A two-legged robot weighing 8.2 N with its load needs soles, 1,000 a year, for left and right legs. Place everything from the ankle's fore-and-aft axis and the shin's centreline. A bracket with a flat 1.5 mm base sits on the sole; its four 2.9 mm holes are 10 mm apart fore and aft and 30 mm across, centred 10 mm outside the axis and on the shin's centreline. A stalled knee can press the toe down with 1.62 N m.

The weight lies up to 16 mm inside the axis, and up to 32 mm ahead of or behind the shin. The robot also pushes off from the sole's outer edge, which should lie at least 45 mm outside the axis. The robot's midplane is 35 mm inside the axis, and its carrying case allows 55 mm outside and 120 mm of length. On hard tables nothing may stand below it.

Stocking one spare for both legs is worth four extra holes. The plate is symmetrical about its length and carries the bracket's pattern twice, shifted 3.5 mm to either side, so the choice of holes makes it left or right.

It is 65 mm wide with its middle 13.5 mm outside the axis. That reaches 19 mm inward, 3 mm beyond the weight, and 46 mm outward for the push. Length is 105 mm: 60 ahead of the shin and 45 behind, against a weight that moves 32 mm.

Flat 5052-H32 is cut by laser, then drilled and countersunk from below for M2.5 screws. Their heads are 1.55 mm high, so 2 mm sheet keeps them flush; in 1.5 mm they would reach the bracket. Strength isn't the limit: a stalled knee's 1620 / 60 = 27 N at the toe gives 27 × 40 × 6 / (35 × 2²) = 46 MPa across the holes 20 mm ahead of the shin.

Six 15 mm holes take out 6 × 177 × 2 = 2,120 mm³, nearly 6 g from the end of the leg.

CAD program (FreeCAD, mm):

```python
"""Foot. The toe points to -x and the underside lies on z = 0. x = 0 is the shin's centreline; y = 0 is the plate's middle, 13.5 mm outside the ankle axis."""

import FreeCAD as App
import Part
from FreeCAD import Vector

SERVO_L = 40
SERVO_NOSE = 10  # from the ankle axis to the near end of the servo in the bracket, which is centred on the servo's middle
SERVO_MID = SERVO_L / 2 - SERVO_NOSE
SMALL_HOLE = 2.9
SHEET = 2
FOOT_L, FOOT_W, FOOT_CORNER = 105, 65, 8
FOOT_TOE, FOOT_OUT = 60, 13.5  # toe ahead of the leg; middle of the plate outside the ankle axis
FOOT_HOLE, FOOT_HOLE_X, FOOT_HOLE_ROWS = 15, (-45, -20, 30), 30
FOOT_SCREW_X, FOOT_SCREW_Y = 10, 30  # pitches
FOOT_SCREW = (2.5, 6, 5.6, 1.55)  # ISO 10642


def grid(dx, dy, x=0, y=0):
    """The corners of a rectangle about (x, y)."""
    return [(x + i * dx / 2, y + k * dy / 2) for i in (-1, 1) for k in (-1, 1)]


FOOT_SCREWS = [p for side in (-1, 1) for p in grid(FOOT_SCREW_X, FOOT_SCREW_Y, 0, side * (FOOT_OUT - SERVO_MID))]

foot = Part.makeBox(FOOT_L, FOOT_W, SHEET, Vector(-FOOT_TOE, -FOOT_W / 2, 0))
foot = foot.makeFillet(FOOT_CORNER, [e for e in foot.Edges if e.BoundBox.ZLength > SHEET / 2])

for x in FOOT_HOLE_X:
    for side in (-1, 1):
        foot = foot.cut(Part.makeCylinder(FOOT_HOLE / 2, SHEET, Vector(x, side * FOOT_HOLE_ROWS / 2, 0)))

sink = (FOOT_SCREW[2] - SMALL_HOLE) / 2  # depth of the 90 degree countersink
for x, y in FOOT_SCREWS:
    # ISO 10642 M2.5, flush with the sole
    foot = foot.cut(Part.makeCylinder(SMALL_HOLE / 2, SHEET, Vector(x, y, 0)))
    foot = foot.cut(Part.makeCone(FOOT_SCREW[2] / 2, SMALL_HOLE / 2, sink, Vector(x, y, 0)))

result = foot
Part.show(result)
```
